- Two rigid lines carry oil up the back of a boom to a cylinder. The back is straight for 764 mm, then curves down and away. Positions are measured along the straight and its extension, from the foot end.
- Clamps for 12 mm tube hold them at 400 and 690 mm. The lines lie 32 mm apart.
- Both ends take 12L cutting-ring unions, which grip 14 mm.
- At the foot end the unions sit at 265 mm on one line and 330 mm on the other, so that a spanner fits.
- The upper ends should come out between 850 and 950 mm, where short hoses take over.
- Oil: 180 bar, surges to 210; 31 L/min to the cylinder and up to 46 L/min back.
- Ten pieces a year.

With both clamps on one straight line, the pipe needs no bends. It is hydraulic steel tube, sawn square and deburred.

One length of 600 mm serves both lines: they end at 865 and 930 mm, inside the range allowed, and the upper unions are staggered like the lower ones. Two different lengths, cut so that both lines end level, would line up the upper unions and crowd the spanner again.

The unions and clamps set the 12 mm outside. I chose a 1.5 mm wall. At 210 bar the stress is 21 × 12 / (2 × 1.5) = 84 MPa, and the cutting ring has firm metal under it. The price is a 9 mm bore, in which 46 L/min runs at 12 m/s. That is fast, but over 0.6 m it should lose only about 2 bar.

The part in FreeCAD (millimetres):

```python
"""Stick pipe."""

import FreeCAD as App
import Part
from FreeCAD import Vector

PIPE = 12
PIPE_WALL = 1.5
STICK_PIPE_LONG = 600

outer = PIPE
bore = PIPE - 2 * PIPE_WALL
long = STICK_PIPE_LONG

result = Part.makeCylinder(outer / 2, long).cut(Part.makeCylinder(bore / 2, long))
Part.show(result)
```
